- Closes the back of a toy robot's display face, carries its circuit board and fixes the face to the head.
- Datum: the centre of the frame's rear edge; forward is positive.
- Frame opening: 67 × 43 mm with 15.5 mm corners. Two screw posts for 2.2 mm screws stand at (0, ±13.5), their feet at +1.2.
- Head: four 4.8 mm kit pins enter from behind at (±24, ±12). Their sprung tips need free space beyond 6.9 mm. The head's blocks lie close behind the back, but leave two spaces free round the centre: one 56 mm wide and 16.2 mm high, and one 24 mm wide and 32 mm high, where the screws' heads stand.
- Board: 41.6 × 18.6 × 1 mm, rear face at +1.9, with 2.2 mm holes at (0, ±7). Parts behind it need about 3 mm.
- Its lead's socket, 5 × 11.9 mm, is centred at (−14, 0) and reaches back to −4.7. It must stay reachable.
- Indoors; 30,000 a year.

The board's rear face is only 1.9 mm in front of the datum, yet its parts need 3 mm. A flat plate would foul them. The plate is therefore 1.2 mm thick, with a shallow box, 44 × 15.4 mm, pressed out 2.9 mm behind it. At 7.7 mm from the centre, the box fits between the head's blocks.

The plate measures 66.7 × 42.7 mm, 0.15 mm clear of the frame all round. Two plain 2.4 mm holes take the screws.

Two long ribs just above and below the box bear the board, and two 2 mm pegs locate it through its holes. A window of 5.6 × 12.5 mm lets the socket through with 0.3 mm all round.

Each head pin gets a 7.2 mm post, 6.9 mm deep and open at the front, so that the pin's tip can spring out. The hole is 4.86 mm where the pin grips.

ABS suits these pin holes. The piece moulds in two halves without slides, since everything on it faces forward or back. Left fully round, the feet of the two board pegs would break 0.3 mm out of the box's outer wall and widen by 0.02 mm toward the rear, against the mould's draw. Both feet are therefore cut off within that wall, whose outside stays flat.

CAD program (CadQuery, mm):

```python
"""Face back. x across, y up, z forward; z = 0 lies 0.1 mm behind the brief's datum."""

import math
import cadquery as cq

U = 8
GAP = 0.1  # the plate's rear face, level with the frame's rear edge, is this far in front of z = 0
HALF = U / 2 - GAP
MOUTH_D = 5.8
LAND = 6.2
SOCKET = 7.0  # depth of a hole that is open at its far end, where the pin's lips spring out
DRAFT = 0.6
HOLE_DRAFT = 0.9
HOLE_WAIST = 4.86
MOUTH_FLARE = 0.05
SEAT = 2.6
PEG_D = 2
SOCKET_R = 3.6
SMALL_BOARD = 1
CLEAR_D = 2.4
PORT_PITCH = 2
PORT_END = 3.9
PORT_STYLES = {"side": (4.8, 7.6), "upright": (4.5, 6), "surface": (5, 6.6)}  # thickness, length
FACE_W = 72
FACE_H = 48
FACE_R = 18
FACE_WALL = 1.2
COVER_T = 1.3
FACE_SOCKETS = [(x, y) for x in (24, -24) for y in (12, -12)]
FACE_SCREWS = [(0, 13.5), (0, -13.5)]
FACE_BOARD_Z = 2
FACE_PEGS = [(0, 7), (0, -7)]
BULGE, FACE_PORT_X = (44, 15.4, 2.8), -14  # room for the display driver, and the socket of its lead
HOLE_LEAN = math.tan(math.radians(HOLE_DRAFT))


def level(z):
    return cq.Workplane("XY", origin=(0, 0, z))


def rounded_box(w, h, r):
    return cq.Sketch().rect(w, h).vertices().fillet(r)


def socket(face):
    """A pin hole with its mouth, from the face at z = face into the piece."""
    waist = HOLE_WAIST / 2
    land = face + HALF - LAND / 2
    middle = face + HALF
    knee = middle - SEAT
    end = face + SOCKET + 0.5
    return (
        cq.Workplane("XZ")
        .polyline(
            [
                (0, face - GAP),
                (MOUTH_D / 2 + (land - face + GAP) * MOUTH_FLARE, face - GAP),
                (MOUTH_D / 2, land),
                (waist + (knee - land) * HOLE_LEAN, land),
                (waist, knee),  # straight where the pin's band grips
                (waist, middle),
                (waist + (end - middle) * HOLE_LEAN, end),
                (0, end),
            ]
        )
        .close()
        .revolve(360, (0, 0), (0, 1))
    )


def port_width(poles):
    return PORT_END + PORT_PITCH * (poles - 1)


def bulge(inset=0.0):
    z0, z1 = GAP + FACE_WALL, inset - BULGE[2]
    outline = rounded_box(BULGE[0] - 2 * inset, BULGE[1] - 2 * inset, 2.5 - inset)
    return level(z0).placeSketch(outline).extrude(z1 - z0, taper=DRAFT)


inset, top = COVER_T + FACE_WALL + 0.15, GAP + FACE_WALL
back = (
    level(GAP)
    .placeSketch(rounded_box(FACE_W - 2 * inset, FACE_H - 2 * inset, FACE_R - inset))
    .extrude(FACE_WALL)
    .union(bulge())
    .cut(bulge(FACE_WALL))
)

back = back.union(level(top).pushPoints(FACE_SOCKETS).circle(SOCKET_R).extrude(SOCKET - top, taper=DRAFT))
for x, y in FACE_SOCKETS:
    back = back.cut(socket(GAP).translate((x, y, 0)))

# the board rests here
rib_y = BULGE[1] / 2 + 0.8
back = back.union(
    level(top).pushPoints([(0, rib_y), (0, -rib_y)]).rect(36, 1.2).extrude(FACE_BOARD_Z - top, taper=DRAFT)
)

peg_foot = -1.7
pegs = (
    level(peg_foot)
    .pushPoints(FACE_PEGS)
    .circle(PEG_D / 2)
    .extrude(FACE_BOARD_Z + SMALL_BOARD + 1 - peg_foot, taper=DRAFT)
)
for x, y in FACE_PEGS:
    y0, y1 = math.copysign((BULGE[1] - FACE_WALL) / 2, y), 2 * y
    z0 = top - FACE_WALL / 2
    pegs = pegs.cut(
        level(z0).center(0, (y0 + y1) / 2).rect(2 * PEG_D, abs(y1 - y0)).extrude(-BULGE[2] - z0, taper=DRAFT)
    )  # the foot ends within the box's wall
back = back.union(pegs)

back = back.cut(level(0).pushPoints(FACE_SCREWS).circle(CLEAR_D / 2).extrude(top))

window = cq.Workplane("XY").box(PORT_STYLES["surface"][0] + 0.6, port_width(4) + 2.6, 2 * FACE_WALL)
back = back.cut(window.translate((FACE_PORT_X, 0, -BULGE[2])))  # window for the socket

result = back
```
